Design the upright that guides a robot arm's lift carriage; 300 a year. Heights are from its lower end, sideways sizes from its centreline.

- Front: two profile rails, 15 mm wide, centred at ±30 mm, from 190 to 1,750 mm, each with 26 M4 screws at 60 mm pitch. They must be straight and parallel.
- Screw supports and motor plate, 100 mm wide: M8 at ±38 mm, at 163, 1,780 and 1,855 mm, in line with the rails. The motor reaches 2,005 mm.
- Foot: four M12 from below, at ±60 mm sideways and ±55 mm fore and aft.
- Guards on the front at ±64 mm (M5); cabinets on back and sides (M6).
- Arm for a cable conduit on the right side, seen from the front: two M6 at 900 mm, 30 mm before and 10 mm behind the middle. Earth wire on the back: M5 on the centreline at 720 mm.

The carriage, up to 1,570 mm high, brings 550 N m of tipping in any direction and 330 N m of twist. The complete machine must stay light enough for a small stacker.

Tipping and twist call for a closed box, and the many threads call for thick walls just where they sit. An extrusion in 6063-T6 gives both, and 300 lengths of 2,020 mm a year repay the die.

The section is 150 mm square with 7 mm sides and a 10 mm front and back. Sideways, its weaker direction, the second moment is about 19 x 10⁶ mm⁴, so 550 N m at 1,570 mm moves it 0.5 mm. It weighs about 34 kg. Each corner has a 10.3 mm port, which is tapped M12 for the foot.

An extruded face isn't straight enough for rails. A raised pad on the front is therefore milled in one clamping to two seats with a rib 45 mm wide and 2 mm high between them. The rails butt against the rib's edges at ±22.5 mm, and the screw supports and motor plate can straddle it, so all share one datum. Metal behind the seats is 11 mm thick, enough for through threads.

The model, in build123d:

```python
"""Column. Its front faces -y; z counts from the floor, and the column's lower end stands at z = 80."""

from collections import namedtuple
from functools import cache
from build123d import *

PITCH = {3: 0.5, 4: 0.7, 5: 0.8, 6: 1, 8: 1.25, 10: 1.5, 12: 1.75}
LIFT_DOWN = 500
LIFT_UP = 700
SILL_H = 40
PAD_T = 20
FOOT_Z = SILL_H + PAD_T
COLUMN_FOOT_T = 20
FLOOR_Z = FOOT_Z + COLUMN_FOOT_T
COLUMN_W, COLUMN_FRONT, COLUMN_TOP, COLUMN_PORTS = 150, 515, 2100, [(x, y) for x in (-60, 60) for y in (-55, 55)]
COLUMN_Y = COLUMN_FRONT + COLUMN_W / 2
SEAT_Y, DATUM_H = COLUMN_FRONT - 1, 2  # the milled seats of the rails, and the rib between them that they butt on
GUARD_SCREW_X = 64
GUARD_SCREWS = [1052 + 262 * k for k in range(-3, 4)]
RAIL_X = 30
RAIL_W = 15
RAIL_FROM = 270
RAIL_L = 1560
RAIL_PITCH = 60
DATUM_X = RAIL_X - RAIL_W / 2
RAIL_SCREWS = [RAIL_PITCH * (k + 0.5) for k in range(RAIL_L // RAIL_PITCH)]
CARRIAGE_W = 100
CARRIAGE_FROM = 783
CARRIAGE_TO = 1120
BUFFER_H = 25
PILLOW_H = 30
PILLOW_BOLT_X = 38
LOWER_PILLOW_Z = CARRIAGE_FROM - LIFT_DOWN - BUFFER_H
UPPER_PILLOW_Z = CARRIAGE_TO + LIFT_UP + BUFFER_H
MOTOR_PLATE_Z = UPPER_PILLOW_Z + 80
MOTOR_PLATE_T = 20
CONDUIT_FIXED = (125, 490, 980)
Enclosure = namedtuple("Enclosure", "name left right depth bottom top vent finish module rail")
CONTROL_BOX = Enclosure("Control box", -250, 225, 250, 1037, 1350, (110, 1268, 146), "#555c63 paint", (1227, 1330), (800, 1227))
ANGLE_Z = 693
ANGLE_HOLE = 24
ANGLE_SCREWS = (-116, 116)
COLUMN_EARTH = (0, 800)
UP = (0, 0, 1)
Bore = namedtuple("Bore", "at along d depth kind pitch", defaults=("drill", None))


def chamfered(corners):
    """An outline whose corners (a, b, size) are broken by that size."""
    points = []
    for k, corner in enumerate(corners):
        here = Vector(corner[:2])
        sides = [Vector(corners[(k + step) % len(corners)][:2]) - here for step in (-1, 1)]
        spots = [here + side.normalized() * corner[2] for side in sides] if len(corner) > 2 else [here]
        points += [(round(p.X, 4), round(p.Y, 4)) for p in spots]
    return points


def outline(corners):
    """A face whose corners (x, y, radius) are rounded."""
    with BuildSketch() as sketch:
        with BuildLine():
            Polyline([c[:2] for c in corners], close=True)
        make_face()
        for corner in corners:
            if len(corner) > 2:
                fillet(sketch.vertices().sort_by_distance((*corner[:2], 0))[0], corner[2])
    return sketch.sketch


def turned(profile):
    """The body of an (r, z) profile about the z axis."""
    with BuildPart() as body:
        with BuildSketch(Plane.XZ):
            add(outline(chamfered(profile)))
        revolve(axis=Axis.Z)
    return body.part


def prism(sketch, z0, z1, plane=Plane.XY):
    with BuildPart() as body:
        with BuildSketch(plane.offset(z0)):
            add(sketch)
        extrude(amount=z1 - z0)
    return body.part


def block(x0, x1, y0, y1, z0, z1, radius=0):
    round_off = (radius,) if radius else ()
    return prism(outline([(x, y, *round_off) for x, y in ((x0, y0), (x1, y0), (x1, y1), (x0, y1))]), z0, z1)


def joined(*bodies, less=(), holes=()):
    """Bodies added to each other, less others, then drilled."""
    with BuildPart() as body:
        add(bodies)
        if less:
            add(less, mode=Mode.SUBTRACT)
        drill(holes)
    return body.part


def tap_drill(hole):
    """Size and depth of the drilling under a thread or a reamer."""
    if hole.kind == "ream":
        return hole.d - 0.2, hole.depth + 1
    pitch = hole.pitch or PITCH[hole.d]
    return round(hole.d - pitch + 0.001, 1), hole.depth + 1.6 * pitch


@cache
def hole_body(d, depth, kind, pitch):
    profile = [(0, 0), (d / 2, 0), (d / 2, depth)]
    if kind == "tap":
        core, deep = tap_drill(Bore(None, None, d, depth, kind, pitch))
        profile += [(core / 2, depth), (core / 2, deep)]
    return turned([*profile, (0, profile[-1][1])])


def drill(holes):
    """Takes the holes out of the part that is being built."""
    if holes:
        add([facing(h.at, h.along) * hole_body(*h[2:]) for h in holes], mode=Mode.SUBTRACT)


def facing(at, way):
    return Plane(origin=at, z_dir=way).location


def pierced(sketch, holes):
    """A flat outline with round holes (x, y, d)."""
    with BuildSketch() as flat:
        add(sketch)
        for x, y, d in holes:
            with Locations((x, y)):
                Circle(d / 2, mode=Mode.SUBTRACT)
    return flat.sketch


def column_section():
    """Thick front and back for tapped holes, a pad for the rails' seats, and a screw port in each corner."""
    half = COLUMN_W / 2
    quarter = [(half - 7, 44, 2), (49, 44, 8), (49, half - 10, 2)]
    room = [*quarter, *[(-x, y, r) for x, y, r in quarter[::-1]], *[(-x, -y, r) for x, y, r in quarter], *[(x, -y, r) for x, y, r in quarter[::-1]]]
    with BuildSketch() as section:
        RectangleRounded(COLUMN_W, COLUMN_W, 3)
        with Locations((0, -half)):
            RectangleRounded(CARRIAGE_W, 2 * (COLUMN_FRONT - SEAT_Y + DATUM_H), 0.5)
        add(outline(room), mode=Mode.SUBTRACT)
    return pierced(section.sketch, [(*p, 10.3) for p in COLUMN_PORTS])


PILLOW_BOLTS_Z = LOWER_PILLOW_Z - PILLOW_H / 2, UPPER_PILLOW_Z + PILLOW_H / 2, MOTOR_PLATE_Z + MOTOR_PLATE_T / 2
CONTROL_BOX_SCREWS = [(x, z) for x in (-35, 35) for z in (CONTROL_BOX.bottom + 40, CONTROL_BOX.top - 40)]
CONDUIT_ARM_SCREWS = 560, 600


def column_holes():
    half, seat, front, back = COLUMN_W / 2, SEAT_Y - COLUMN_Y, (0, 1, 0), (0, -1, 0)
    return [*[Bore((*p, FLOOR_Z), UP, 12, 34, "tap") for p in COLUMN_PORTS],
            *[Bore((x, seat, RAIL_FROM + z), front, 4, 11, "thread") for x in (-RAIL_X, RAIL_X) for z in RAIL_SCREWS],
            *[Bore((x, -half, z), front, 5, 9.5, "tap") for x in (-GUARD_SCREW_X, GUARD_SCREW_X) for z in GUARD_SCREWS],
            *[Bore((x, seat, z), front, 8, 11, "thread") for x in (-PILLOW_BOLT_X, PILLOW_BOLT_X) for z in PILLOW_BOLTS_Z],
            *[Bore((x, half, z), back, 6, 10, "thread") for x, z in CONTROL_BOX_SCREWS], Bore((COLUMN_EARTH[0], half, COLUMN_EARTH[1]), back, 5, 10, "thread"),
            *[Bore((side * half, half - ANGLE_HOLE - 12, ANGLE_Z + z), (-side, 0, 0), 6, 7, "thread") for side in (-1, 1) for z in ANGLE_SCREWS],
            *[Bore((half, y - COLUMN_Y, CONDUIT_FIXED[2]), (-1, 0, 0), 6, 7, "thread") for y in CONDUIT_ARM_SCREWS]]


seats = [block(side * DATUM_X, side * COLUMN_W / 2, -COLUMN_W, SEAT_Y - COLUMN_Y, FLOOR_Z, COLUMN_TOP) for side in (-1, 1)]

result = joined(prism(column_section(), FLOOR_Z, COLUMN_TOP), less=seats, holes=column_holes())
```
